Take the inner end of a worm reducer's hollow output as datum: the hollow, 25 H8 with an 8 mm keyway, runs 112 mm outward, and a double chain sprocket with the same bore and keyway has its 63 mm hub directly inward of it, with rows at 8 and 29 mm and, at 48 mm, an M6 set screw that bears on its key. This part joins the two in a farm carrier's drive, at 150 rpm and up to 233 N m, with as much as 7.6 kN of chain pull on either row and no other bearing. A plate stands 67 mm inward of the datum and a cover 142 mm outward. Dealers must be able to draw the part outward when it has rusted in. 600 a year.

The worst case is all the pull on the far row: 7.6 kN x 29 mm = 220 N m of bending, with 233 N m of torque. Counting only the 21 mm left under a 4 mm keyway, that makes about 242 MPa in bending and 128 MPa in shear, or 330 MPa combined. Mild steel would yield, so I turn it from heat-treated 42CrMo4 bar.

The 24.98 mm body is 175 mm long and fills both bores. A 34 mm head, 4 mm thick, stops against the hollow's outer end. With the sprocket fixed on the inner side, the shaft can't wander either way.

Two keyways, for keys 63 and 90 mm long, lie in line and are milled in one set-up. At peak torque the shorter key bears 18.6 kN on 55 x 3 mm, or 113 MPa. An M10 thread in the head takes a puller.

The part in CadQuery (millimetres):

```python
"""Output shaft. Runs in the reducer's two bearings alone; the chains lie 8 and 29 from the hollow shaft and pull against each other.
z = 0 is this shaft's inner end, 63 inward of the hollow's inner end, and z runs outward. DRIVE_X, SHAFT_X and the keys' middles are measured outward from the carrier's centre plane."""

import math
import cadquery as cq

LEAD_IN, CENTRE_HOLE = 1, 5
SLIP = 0.02
DRIVE_X = 602
HOLLOW_L = 112
SHAFT_D, SHAFT_X, SHAFT_HEAD = 25, 483, (34, 4)
KEY, KEY_DEPTH, SPROCKET_KEY, REDUCER_KEY = (8, 7), 4, (517, 63), (DRIVE_X, 90)  # DIN 6885 A; middle, length
PULLER_TAP = (10, 1.5, 15)
SHAFT_L = DRIVE_X + HOLLOW_L / 2 - SHAFT_X


def turned(outline):
    """A closed outline of (radius, z), revolved about z."""
    return cq.Workplane("XZ").polyline(outline).close().revolve(360, (0, 0), (0, 1))


def tapped_pin(outline, tap):
    """A turned pin with a blind thread in its end."""
    d, pitch, depth = tap
    return (
        turned(outline)
        .faces(">Z").workplane(origin=(0, 0, 0)).hole(d, depth)
        .faces(">Z").workplane(origin=(0, 0, 0)).hole(d - pitch, depth + 3 * pitch)
    )


def centre_hole():
    """For the lathe's tailstock: 60 degrees, sunk below z = 0."""
    return turned([(0, 0), (CENTRE_HOLE / 2, 0), (0, -CENTRE_HOLE / 2 / math.tan(math.radians(30)))])


OUTPUT_SHAFT = [(0, 0), (SHAFT_D / 2 - LEAD_IN, 0), ((SHAFT_D - SLIP) / 2, LEAD_IN), ((SHAFT_D - SLIP) / 2, SHAFT_L),
                (SHAFT_HEAD[0] / 2, SHAFT_L), (SHAFT_HEAD[0] / 2, SHAFT_L + SHAFT_HEAD[1] - LEAD_IN), (SHAFT_HEAD[0] / 2 - LEAD_IN, SHAFT_L + SHAFT_HEAD[1]), (0, SHAFT_L + SHAFT_HEAD[1])]

shaft = tapped_pin(OUTPUT_SHAFT, PULLER_TAP).cut(centre_hole().rotate((0, 0, 0), (1, 0, 0), 180))
for x, long in (SPROCKET_KEY, REDUCER_KEY):
    shaft = shaft.cut(
        cq.Workplane("YZ", origin=(SHAFT_D / 2 - KEY_DEPTH, 0, x - SHAFT_X))
        .slot2D(long, KEY[0], 90)
        .extrude(KEY_DEPTH)
    )

result = shaft
```
